- Job: close the battery bay under a toy quadcopter. It is opened for every charge, only with a tool, and nothing may come loose (EN IEC 62115).
- Datum: the bay's lower edge is z = 0, up positive; x, y from the aircraft's centre, mm.
- Bay: 26 wide inside, y 23 to −27.8, walls 1 thick, tail corners rounded 4.5.
- Wall notches to be closed: 2.25 high from y 15 to −5, 5.25 high from −8 to −16, and 3.25 high round the tail.
- Front wall: a sill from z −1 to 0, y 23 to 24, with windows 3.9 wide above it at x = ±5.9.
- Brass M1.6 insert at x 7.3, y −31.2, its face at z 3.5.
- Bought screw: 3.2 head, then 4.5 of 1.15 waist, then 2.5 of M1.6 thread.
- Load: a 16 g cell in a 1 m fall, 0.16 J.
- Quantity: 100,000 a year.

Daily opening and a screw that must stay put decide this ABS moulding.

- **Front:** two hooks, 3.4 mm wide, reach through the windows and lie on the sill. The bevelled front edge stands 0.25 mm behind it, so the door swings open and then lifts away.
- **Screw:** the hole is 1.3 mm. The 1.15 mm waist runs free in it, but the 1.6 mm thread does not slip back once it has been screwed through. A 4 mm tower bears on the insert, so tightening does not bend the plate. Its 2 mm bore gives the thread 3.5 mm to back out into, and it is free of the insert after 2.5 mm.
- **Stiffness:** the plate is only 1 mm thick. Flanks up to 5 mm high close the side notches and stiffen it. A rim 3 mm high joins them round the tail, and a web ties it to the tower, so that the cell's blow reaches the screw.

The part in FreeCAD (millimetres):

```python
"""Battery door. The bay's lower edge, the brief's z = 0, lies at z = 19 here; x and y are the brief's."""

import FreeCAD as App
import Part
from FreeCAD import Vector
from math import radians, sqrt, tan

WALL = 1.0
DRAFT = 0.7  # degrees
SLOPE = tan(radians(DRAFT))
PLAY = 0.1  # a side, between mouldings
LEAD_IN = 0.3
BAY_W, BAY_FRONT, BAY_TAIL, BAY_EDGE, BAY_CORNERS = 26, 23, -27.8, 19, (1, 4.5)  # corners: front, tail
BAY_L = BAY_FRONT - BAY_TAIL
DOOR_FACE, DOOR_GAP = BAY_EDGE - WALL, 0.25
DOOR_RIM, RIM_WALL, TOWER_WEB = 3, 1.05, 3  # high, thick, wide: a rim joins the flanks round the tail, and a web ties the screw's tower to it
DOOR_FLANK = [(17, 0), (15, 2), (-5, 2), (-8, 5), (-16, 5), (-17, DOOR_RIM), (BAY_TAIL - 2 * WALL, DOOR_RIM), (BAY_TAIL - 2 * WALL, 0)]  # along, high; the flanks stiffen the door, and shut the notches where fingers take the cell
FLANK_INSIDE = BAY_W / 2 - 0.15
HOOK_X, HOOK_W, HOOK_TOE, HOOK_ROOT, HOOK_T = 5.9, 3.4, 1.3, 1.6, 1.05
SILL_TOP = BAY_EDGE
DOOR_SCREW, DOOR_BOSS_D = (7.3, -31.2), 5.6
DOOR_SCREW_D = 1.6
WAIST_L = 4.5
KEEPER_D = 1.3
TOWER_D, TOWER_BORE = 4.0, 2.0  # the door bears on the insert; the thread backs out 3.5 into this room, and is free after 2.5
INSERT_Z = DOOR_FACE + WAIST_L


def polygon(points):
    return Part.makePolygon(points + points[:1])


def prism(points, direction):
    return Part.Face(polygon(points)).extrude(direction)


def bay_outline(grow, z):
    x, front, tail = BAY_W / 2 + grow, BAY_FRONT + grow, BAY_TAIL - grow
    a, b = BAY_CORNERS[0] + grow, BAY_CORNERS[1] + grow
    k = 1 - sqrt(0.5)  # from a corner's square sides to the middle of its arc, per radius

    def line(*points):
        return Part.LineSegment(*(Vector(px, py, z) for px, py in points)).toShape()

    def arc(*points):
        return Part.Arc(*(Vector(px, py, z) for px, py in points)).toShape()

    return Part.Wire([
        line((b - x, tail), (x - b, tail)),
        arc((x - b, tail), (x - k * b, tail + k * b), (x, tail + b)),
        line((x, tail + b), (x, front - a)),
        arc((x, front - a), (x - k * a, front - k * a), (x - a, front)),
        line((x - a, front), (a - x, front)),
        arc((a - x, front), (k * a - x, front - k * a), (-x, front - a)),
        line((-x, front - a), (-x, tail + b)),
        arc((-x, tail + b), (k * b - x, tail + k * b), (b - x, tail)),
    ])


def door_flank():
    inside, height = FLANK_INSIDE, max(z for _, z in DOOR_FLANK)
    outside, lean = BAY_W / 2 + WALL, height * SLOPE
    side = prism([Vector(0, y, BAY_EDGE + z) for y, z in DOOR_FLANK], Vector(BAY_W, 0, 0))
    section = [(inside, 0), (outside, 0), (outside - lean, height), (inside + lean + 0.15, height), (inside + lean, height - LEAD_IN)]
    start = BAY_TAIL + BAY_CORNERS[1]
    return side.common(prism([Vector(x, start, BAY_EDGE + z) for x, z in section], Vector(0, BAY_L, 0)))


def door_rim():
    """Runs round the tail from flank to flank, with the web to the screw's tower."""
    top, lean = BAY_EDGE + DOOR_RIM, DOOR_RIM * SLOPE
    outer = Part.makeLoft([bay_outline(WALL, BAY_EDGE), bay_outline(WALL - lean, top)], True, True)
    inner = Part.makeLoft([bay_outline(WALL - RIM_WALL, BAY_EDGE), bay_outline(WALL - RIM_WALL + lean, top)], True, True)
    end = BAY_TAIL + BAY_CORNERS[1]
    tail = Part.makeBox(2 * BAY_W, 20, DOOR_RIM + 2, Vector(-BAY_W, end - 20, BAY_EDGE - 1))
    rim = outer.cut(inner).common(tail)

    def web_outline(inset, z):
        x0, x1 = DOOR_SCREW[0] - TOWER_WEB / 2 + inset, DOOR_SCREW[0] + TOWER_WEB / 2 - inset
        y0, y1 = DOOR_SCREW[1] + inset, BAY_TAIL - WALL / 2 - inset
        return polygon([Vector(x0, y0, z), Vector(x1, y0, z), Vector(x1, y1, z), Vector(x0, y1, z)])

    web = Part.makeLoft([web_outline(0, BAY_EDGE), web_outline(lean, top)], True, True)
    return rim.fuse(web).removeSplitter()


def door_plate():
    x, y, r = DOOR_SCREW[0], DOOR_SCREW[1], DOOR_BOSS_D / 2
    left, right = Vector(x - r, y, DOOR_FACE), Vector(x + r, y, DOOR_FACE)
    inward = Vector(0, 4, 0)
    boss = Part.Wire([
        Part.Arc(left, Vector(x, y - r, DOOR_FACE), right).toShape(),
        Part.LineSegment(right, right + inward).toShape(),
        Part.LineSegment(right + inward, left + inward).toShape(),
        Part.LineSegment(left + inward, left).toShape(),
    ])
    up = Vector(0, 0, WALL)
    plate = Part.Face(bay_outline(WALL, DOOR_FACE)).extrude(up)
    plate = plate.fuse(Part.Face(boss).extrude(up)).removeSplitter()
    # the two upright edges where the boss leaves the tail
    corners = [e for e in plate.Edges
               if e.BoundBox.ZLength > WALL / 2
               and BAY_TAIL - WALL - 0.01 < e.CenterOfMass.y < BAY_TAIL - WALL + 0.4
               and 0 < e.CenterOfMass.x < BAY_W / 2]
    plate = plate.makeFillet(0.6, corners)
    return plate.makeFillet(0.4, [e for e in plate.Edges if e.BoundBox.ZMax < DOOR_FACE + 0.01])


def make_door():
    """Its bevelled front edge lies behind the sill, so that it swings open on its hooks and then lifts away."""
    front, toe, tower = BAY_FRONT - DOOR_GAP, SILL_TOP + PLAY, INSERT_Z - BAY_EDGE
    bevel = [(front, BAY_EDGE), (front, BAY_EDGE - 0.4), (front - 0.6, DOOR_FACE), (front + 2, DOOR_FACE), (front + 2, BAY_EDGE)]
    door = door_plate().cut(prism([Vector(-BAY_W, y, z) for y, z in bevel], Vector(2 * BAY_W, 0, 0)))

    hook = [(front, BAY_EDGE), (front - HOOK_ROOT, BAY_EDGE), (front - HOOK_ROOT + 0.6, toe + HOOK_T), (front + HOOK_TOE, toe + HOOK_T),
            (front + HOOK_TOE, toe + PLAY), (front + HOOK_TOE - LEAD_IN, toe), (front, toe)]
    for side in (-1, 1):
        start = side * HOOK_X - HOOK_W / 2
        door = door.fuse(prism([Vector(start, y, z) for y, z in hook], Vector(HOOK_W, 0, 0)))

    flank = door_flank()
    door = door.fuse(flank)
    door = door.fuse(flank.mirror(Vector(0, 0, 0), Vector(1, 0, 0)))
    door = door.fuse(door_rim())

    base, face = Vector(*DOOR_SCREW, BAY_EDGE), Vector(*DOOR_SCREW, DOOR_FACE)
    door = door.fuse(Part.makeCone(TOWER_D / 2, TOWER_D / 2 - tower * SLOPE, tower, base)).removeSplitter()
    door = door.cut(Part.makeCone(TOWER_BORE / 2, TOWER_BORE / 2 + tower * SLOPE, tower, base))
    door = door.cut(Part.makeCylinder(KEEPER_D / 2, WALL, face))
    door = door.cut(Part.makeCone(DOOR_SCREW_D / 2, KEEPER_D / 2, 0.2, face))
    return door.removeSplitter()


result = make_door()
Part.show(result)
```
